The frame carries a soft ring and guides the eight lines, 45 degrees apart, that open it. Datum: the deck's top, on the axis; x runs out along each line.
- Four 14 mm posts on a 212 mm circle, from -25 degrees; tops at z = -4, M4 threads.
- Per line: a grooved bearing 13 × 7 at x 81, y -6, z -40, upright axis; 20 mm sheaves at x 124, z -30.4 and x 153.5, z -16. All turn on M4 bolts.
- Per line: a motor bracket under x = 159, two M3 screws 23 mm apart, 1.6 mm of adjustment.
- Axle: flange face at z = -31, 18 mm pilot, four M3 on a 31 mm circle.
- The ring's root, 75 mm across at z = 0, sinks to z = -15.
- The ring is a mesh of 152 film sheets, welded in pairs into 76 ribs. Five ribs carry a sensor, at 22.5, 112.5, 155, 202.5 and 292.5 degrees; their leads pass down through the deck at radius 53 mm and are held under the arms.
- A spool below turns 205 degrees, anticlockwise from above as it pays out; stop its dogs (radius 21.5 to 41, top at z = -34) against 5.4 N m. With the lines wound in, the faces that meet the stop stand at 112.5 and -112.5 degrees.
- End switches, worked by a magnet on the spool: radius 34 mm, 8.5 and 151.5 degrees, mounting faces at z = -26.5; each has two M3 screws 14 mm apart, 7 mm farther out.
- One jammed line: 127 N.
- Five a year.

Twenty-four pulleys must line up with one spool, so I make deck, arms and forks in one piece. Powder-printed nylon suits five a year and needs no supports under the forks. At 343 mm across, it needs a large chamber.

The deck is 226 mm across and 5 mm thick, pocketed underneath between 4 mm ribs. Eight arms are 24 mm wide. A jammed line pulls the arm up 50 mm out and inward 37.5 mm down, which leaves 127 N × 12.5 mm / 100 mm³ = 16 MPa. With the ring shut the line leans in by 38 degrees, and is harder on the arm beside the outer sheave's lugs: the sheave's bolt takes 193 N inward and 44 N up, so (193 N × 13.5 mm - 44 N × 7.5 mm) / 100 mm³ = 23 MPa, about half the strength of printed PA12.

Each fork has a flared mouth, and ramped bosses that touch only the bearing's inner ring. A saddle stops the wheel at its bolt hole. Nut pockets save a spanner.

A bowl with a 3 mm wall and a rounded lip takes the sinking root and carries the axle. The spool's stop grows from its underside, between radii 25 and 36 mm. At 5.4 N m it takes 177 N, roughly 13 MPa at its root.

The part in FreeCAD (millimetres):

```python
"""Frame."""

import FreeCAD as App
import Part
from FreeCAD import Vector
import math

M3_CLEAR = 3.4
M4_CLEAR = 4.5
M4_SINK = 9
PIVOT_HOLE = 4.2
M3_INSERT_D, M3_INSERT_L = 4, 4
M4_NUT_FLATS, NUT_PLAY, NUT_POCKET_DEPTH, NUT_RECESS = 7, 0.3, 2.5, 1.2
POST_D = 14
POST_R = 106
POST_ANGLE = -25
POSTS = 4
POST_PLAY = 0.3
DECK_T, DECK_R, POST_SEAT = 5, 113, 1
DECK_POCKET_R, DECK_POCKET_DEPTH, DECK_RIB = (44, 72), 2.5, 4
ARMS, ARM_W, ARM_FILLET = 8, 24, 10
PAD_FROM, PAD_TO, PAD_W, PAD_T, PAD_CORNER = 148, 171, 31, 3, 5
BOWL_R, BOWL_FOOT_R, BOWL_DEPTH, BOWL_WALL, BOWL_FLOOR, BOWL_LIP = 39, 22, 31, 3, 3, 3
LINE_D, LINE_Z, LINE_HOLE, LINE_FLARE = 0.8, -40, 3, 0.8
SHEAVE_D = 20
SHEAVE_ROOT_D = 18.4
LINE_R = (SHEAVE_ROOT_D + LINE_D) / 2
IDLER_X, IDLER_Z = 124, LINE_Z + LINE_R
EXIT_X, EXIT_Z = 153.5, -16
RISE = math.degrees(math.atan2(EXIT_Z - IDLER_Z, EXIT_X - IDLER_X))
EXIT_SLOT_X, EXIT_SLOT_L = 157, 16  # the line leans in by 38 degrees as the mesh shuts, and touches nothing
LUG_W, LUG_GAP, LUG_SPAN, LUG_BOSS_D = 15, 6, 14, 6.5  # the line can't slip in beside a sheave
FORK_PLAY, FORK_FLARE, BOSS_RAMP, SADDLE_PLAY, SADDLE_T = 0.4, 0.8, 1.2, 0.5, 2.5
GUIDE_W, GUIDE_T, GUIDE_CORNER = 21, 3, 7
GUIDES = ((110, 0, -45), (139.5, RISE, -42))  # x, slope of the line, lower end
ROLLER_X = 81
ROLLER_Y = -6
ROLLER_D = 13
ROLLER_W = 7
HANGER_X, HANGER_Y, HANGER_L, HANGER_W, HANGER_GAP, HANGER_END = 82, -21, 13, 10, 8, -51
BRACKET_SCREW_X, BRACKET_SCREW_Y, PINCH_SLOT = 159, 11.5, 1.6
SMALL_W = 5
AXLE_SCREW_R = 15.5
AXLE_PILOT_D = 18
AXLE_SCREWS = 4
SPOOL_TURN = 205  # 152 mm of line lets the mouth shut to 30 across
STOP_ANGLE = 102.5
STOP_ARC = 20
STOP_R = (25, 36)
STOP_Z = -41
MAGNET_R = 34
MAGNET_ANGLE = 157.5
HALL_W = 14
HALL_HOLES = 14
HALL_Z = -26.5
HALL_POST_D = 8
HALL_BEYOND = 6  # degrees past the magnet's two ends: each switch trips at the edge of its field, just before the stop
SHEETS = 152
RIBS, WEDGE = SHEETS // 2, 360 / SHEETS  # a rib is a left and a right sheet that share a fin
LINED = [int(j * RIBS / ARMS + 0.5) for j in range(ARMS)]  # a line on every 19th sheet
PADDED = [LINED[j] + 5 for j in range(0, ARMS, 2)]
GAUGED = LINED[3] + 4
LEAD_SLOT_R, LEAD_SLOT, LEAD_EYE_R, LEAD_EYE_Z, LEAD_EYE_D, LEAD_EYE_BORE = 53, (14, 2.5), 58, -9, 9, 5  # the leads' way through and under the deck

X, Y, Z = Vector(1, 0, 0), Vector(0, 1, 0), Vector(0, 0, 1)


def rib_angle(k):
    return (2 * k - 0.5) * WEDGE


def turned(shape, angle):
    return shape.rotated(Vector(), Z, angle)


def polar(shape, count, start=0):
    return [turned(shape, start + i * 360 / count) for i in range(count)]


def slot(length, d, x, y, depth):
    """A slot along x, from z = 0 down."""
    r = d / 2
    s = length / 2 - r
    a, b = Vector(x + s, y - r, 0), Vector(x + s, y + r, 0)
    c, e = Vector(x - s, y + r, 0), Vector(x - s, y - r, 0)
    wire = Part.Wire([
        Part.Arc(a, Vector(x + s + r, y, 0), b).toShape(),
        Part.LineSegment(b, c).toShape(),
        Part.Arc(c, Vector(x - s - r, y, 0), e).toShape(),
        Part.LineSegment(e, a).toShape(),
    ])
    return Part.Face(wire).extrude(Vector(0, 0, -depth))


def nut(height):
    """The room for an M4 nut, with a corner on +x."""
    r = (M4_NUT_FLATS + NUT_PLAY) / 2 / math.cos(math.pi / 6)
    corners = [Vector(r * math.cos(i * math.pi / 3), r * math.sin(i * math.pi / 3), 0) for i in range(6)]
    return Part.Face(Part.makePolygon(corners + corners[:1])).extrude(Vector(0, 0, height))


def lug(x, z, width, span):
    """A lug that hangs from the pad's underside and ends in a half round about (x, z)."""
    r, y = width / 2, -span / 2
    left, right = Vector(x - r, y, z), Vector(x + r, y, z)
    wire = Part.Wire([
        Part.Arc(left, Vector(x, y, z - r), right).toShape(),
        Part.makePolygon([right, Vector(x + r, y, -PAD_T), Vector(x - r, y, -PAD_T), left]),
    ])
    return Part.Face(wire).extrude(Vector(0, span, 0))


def hung_plate(x, y, end, length, width, corner):
    """A plate that hangs from the pad's underside, with its two lower corners rounded."""
    plate = Part.makeBox(length, width, -end - PAD_T, Vector(x - length / 2, y - width / 2, end))
    lower = [e for e in plate.Edges if abs(e.CenterOfMass.z - end) < 0.01 and abs(e.CenterOfMass.x - x) < 0.01]
    return plate.makeFillet(corner, lower)


def fork_gap(wheel_d, bearing_w, gap, reach):
    """The room in a fork that opens toward -y: a flared mouth, ramped bosses that meet only the inner ring,
    and a saddle that stops the wheel at its bolt."""
    saddle, half = wheel_d / 2 + SADDLE_PLAY, (bearing_w + FORK_PLAY) / 2
    # The flare runs on past the fork's end
    side = [(0, gap / 2), (2 * FORK_FLARE - reach, gap / 2), (-2 * FORK_FLARE - reach, gap / 2 + 2 * FORK_FLARE)]
    side += [(y, -z) for y, z in reversed(side)]
    points = [Vector(-saddle, y, z) for y, z in side]
    mouth = Part.Face(Part.makePolygon(points + points[:1])).extrude(Vector(2 * saddle, 0, 0))
    room = Part.makeCylinder(saddle, gap, Vector(0, 0, -gap / 2)).fuse(mouth).removeSplitter()
    for s in (1, -1):
        room = room.cut(Part.makeCone(LUG_BOSS_D / 2, LUG_BOSS_D / 2 + BOSS_RAMP, gap / 2 - half, Vector(0, 0, s * half), Z * s))
    return room.fuse(Part.makeCylinder(PIVOT_HOLE / 2, LUG_SPAN, Vector(0, 0, -LUG_SPAN / 2)))


def line_guides():
    """What hangs under one arm: two pairs of lugs, two guide plates, the roller's hanger and an eye for leads."""
    sheave_gap, roller_gap = fork_gap(SHEAVE_D, SMALL_W, LUG_GAP, LUG_W / 2), fork_gap(ROLLER_D, ROLLER_W, HANGER_GAP, ROLLER_D / 2)
    lugs = []
    for x, z in ((IDLER_X, IDLER_Z), (EXIT_X, EXIT_Z)):
        pair = lug(x, z, LUG_W, LUG_SPAN)
        pair = pair.cut(sheave_gap.rotated(Vector(), X, 90).translated(Vector(x, 0, z)))
        # holds the nut against turning
        pair = pair.cut(nut(NUT_RECESS).rotated(Vector(), X, 90).translated(Vector(x, LUG_SPAN / 2, z)))
        lugs.append(pair)
    height = -DECK_T - IDLER_Z - SHEAVE_D / 2 - SADDLE_PLAY - SADDLE_T
    lugs[0] = lugs[0].cut(Part.makeBox(LUG_W, LUG_GAP, height, Vector(IDLER_X - LUG_W / 2, -LUG_GAP / 2, -DECK_T - height)))

    plates = []
    for x, slope, end in GUIDES:
        plate = hung_plate(x, 0, end, GUIDE_T, GUIDE_W, GUIDE_CORNER)
        # The hole lies along the line, and flares to both sides
        a = math.radians(slope)
        hole = Vector(x, 0, IDLER_Z + (x - IDLER_X) * math.tan(a) - LINE_R / math.cos(a))
        along = Vector(math.cos(a), 0, math.sin(a))
        for s in (-1, 1):
            plate = plate.cut(Part.makeCone(LINE_HOLE / 2, LINE_HOLE / 2 + LINE_FLARE, GUIDE_T, hole, along * s))
        plates.append(plate)

    low = LINE_Z - LUG_SPAN / 2
    points = [
        Vector(ROLLER_X - ROLLER_D / 2, ROLLER_Y, low),
        Vector(HANGER_X - HANGER_L / 2, HANGER_Y, low),
        Vector(HANGER_X + HANGER_L / 2, HANGER_Y, low),
        Vector(ROLLER_X + ROLLER_D / 2, ROLLER_Y, low),
    ]
    web = Part.Face(Part.makePolygon(points + points[:1])).extrude(Vector(0, 0, LUG_SPAN))
    hanger = Part.makeCylinder(ROLLER_D / 2, LUG_SPAN, Vector(ROLLER_X, ROLLER_Y, low)).fuse(web).removeSplitter()
    column = hung_plate(HANGER_X, HANGER_Y, HANGER_END, HANGER_L, HANGER_W, 3)
    hanger = hanger.fuse(column).removeSplitter()
    hanger = hanger.cut(turned(roller_gap, 180).translated(Vector(ROLLER_X, ROLLER_Y, LINE_Z)))
    # the nut slides in from the side, and needs no spanner
    flats = M4_NUT_FLATS + NUT_PLAY
    pocket = Part.makeCylinder(ROLLER_D / 2 - 0.5, NUT_POCKET_DEPTH).cut(nut(NUT_POCKET_DEPTH))
    pocket = pocket.cut(Part.makeBox(ROLLER_D, flats, NUT_POCKET_DEPTH, Vector(0, -flats / 2, 0)))
    pocket = turned(pocket, 90).translated(Vector(ROLLER_X, ROLLER_Y, LINE_Z + LUG_SPAN / 2))
    hanger = hanger.fuse(pocket).removeSplitter()

    eye = lug(LEAD_EYE_R, LEAD_EYE_Z, LEAD_EYE_D, DECK_RIB)
    eye = eye.cut(Part.makeCylinder(LEAD_EYE_BORE / 2, DECK_RIB, Vector(LEAD_EYE_R, -DECK_RIB / 2, LEAD_EYE_Z), Y))
    return [*lugs, *plates, hanger, eye]


def bowl(wall, floor):
    """The bowl's outside, or its inside at a wall and a floor from there."""
    rim, foot = Vector(BOWL_R - wall, 0, 0), Vector(BOWL_FOOT_R - wall, 0, floor - BOWL_DEPTH)
    chord = foot - rim
    sagitta = BOWL_R - math.sqrt(BOWL_R**2 - (chord.Length / 2) ** 2)
    middle = (rim + foot) * 0.5 + Vector(-chord.z, 0, chord.x) * (sagitta / chord.Length)
    wire = Part.Wire([
        Part.Arc(rim, middle, foot).toShape(),
        Part.makePolygon([foot, Vector(0, 0, floor - BOWL_DEPTH), Vector(0, 0, 0), rim]),
    ])
    return Part.Face(wire).revolve(Vector(), Z, 360)


# Deck and arms
arm = Part.makeBox(PAD_FROM, ARM_W, DECK_T, Vector(0, -ARM_W / 2, -DECK_T))
part = Part.makeCylinder(DECK_R, DECK_T, Vector(0, 0, -DECK_T)).multiFuse(polar(arm, ARMS)).removeSplitter()
corners = [
    e for e in part.Edges
    if abs(e.CenterOfMass.z + DECK_T / 2) < 0.01 and abs(math.hypot(e.CenterOfMass.x, e.CenterOfMass.y) - DECK_R) < 0.01
]
part = part.makeFillet(ARM_FILLET, corners)
pockets = Part.makeCylinder(DECK_POCKET_R[1], DECK_POCKET_DEPTH, Vector(0, 0, -DECK_T))
pockets = pockets.cut(Part.makeCylinder(DECK_POCKET_R[0], DECK_POCKET_DEPTH, Vector(0, 0, -DECK_T)))
rib = Part.makeBox(DECK_R, DECK_RIB, DECK_POCKET_DEPTH, Vector(0, -DECK_RIB / 2, -DECK_T))
part = part.cut(pockets.cut(polar(rib, ARMS)))
lead_slot = slot(*LEAD_SLOT, LEAD_SLOT_R, 0, DECK_T)
part = part.cut([turned(lead_slot, rib_angle(k)) for k in (*PADDED, GAUGED)])

# A pad at each tip, slotted for the motor bracket
pad = Part.makeBox(PAD_TO - PAD_FROM, PAD_W, PAD_T, Vector(PAD_FROM, -PAD_W / 2, -PAD_T))
pad = pad.makeFillet(PAD_CORNER, [
    e for e in pad.Edges
    if abs(e.CenterOfMass.x - PAD_TO) < 0.01 and abs(e.CenterOfMass.y + PAD_W / 2) < 0.01
])
for y in (BRACKET_SCREW_Y, -BRACKET_SCREW_Y):
    pad = pad.cut(slot(PINCH_SLOT + M3_CLEAR, M3_CLEAR, BRACKET_SCREW_X, y, PAD_T))
guides = [copy for guide in line_guides() for copy in polar(guide, ARMS)]
part = part.multiFuse(polar(pad, ARMS) + guides).removeSplitter()
part = part.cut(polar(slot(EXIT_SLOT_L, LINE_HOLE, EXIT_SLOT_X, 0, -EXIT_Z), ARMS))

# The spool's stop, and two posts for each of its end switches
stop_h = -STOP_Z - DECK_T
stop = Part.makeCylinder(STOP_R[1], stop_h, Vector(0, 0, STOP_Z), Z, STOP_ARC)
stop = stop.cut(Part.makeCylinder(STOP_R[0], stop_h, Vector(0, 0, STOP_Z)))
stop = turned(stop, STOP_ANGLE - STOP_ARC / 2)
hall_posts, hall_holes = [], []
for angle in (-HALL_BEYOND, SPOOL_TURN + HALL_BEYOND):
    for s in (-1, 1):
        foot = Vector(MAGNET_R + HALL_W / 2, s * HALL_HOLES / 2, HALL_Z)
        post = Part.makeCylinder(HALL_POST_D / 2, -HALL_Z - DECK_T + DECK_POCKET_DEPTH, foot)
        hall_posts.append(turned(post, MAGNET_ANGLE + angle))
        hall_holes.append(turned(Part.makeCylinder(M3_INSERT_D / 2, M3_INSERT_L + 3, foot), MAGNET_ANGLE + angle))

# The bowl takes the root of the closed mesh, which slides in over its round lip, and carries the spool's axle
part = part.multiFuse([stop, *hall_posts, bowl(0, 0)]).removeSplitter()
part = part.cut(hall_holes).cut(bowl(BOWL_WALL, BOWL_FLOOR)).removeSplitter()
lip = [
    e for e in part.Edges
    if abs(e.CenterOfMass.z) < 0.01 and abs(e.Length - 2 * math.pi * (BOWL_R - BOWL_WALL)) < 0.01
]
part = part.makeFillet(BOWL_LIP, lip)
part = part.cut(Part.makeCylinder(AXLE_PILOT_D / 2 + 0.15, BOWL_FLOOR, Vector(0, 0, -BOWL_DEPTH)))
axle_screw = Part.makeCylinder(M3_CLEAR / 2, BOWL_FLOOR, Vector(AXLE_SCREW_R, 0, -BOWL_DEPTH))
part = part.cut(polar(axle_screw, AXLE_SCREWS, 45))

# Seats and screw holes of the posts
seat = Part.makeCylinder((POST_D + POST_PLAY) / 2, POST_SEAT, Vector(POST_R, 0, -DECK_T))
screw = Part.makeCylinder(M4_CLEAR / 2, DECK_T, Vector(POST_R, 0, -DECK_T))
sink = Part.makeCone(M4_SINK / 2, M4_CLEAR / 2, (M4_SINK - M4_CLEAR) / 2, Vector(POST_R, 0, 0), -Z)
part = part.cut(polar(seat, POSTS, POST_ANGLE))
part = part.cut(polar(screw.fuse(sink), POSTS, POST_ANGLE))

result = part
Part.show(result)
```
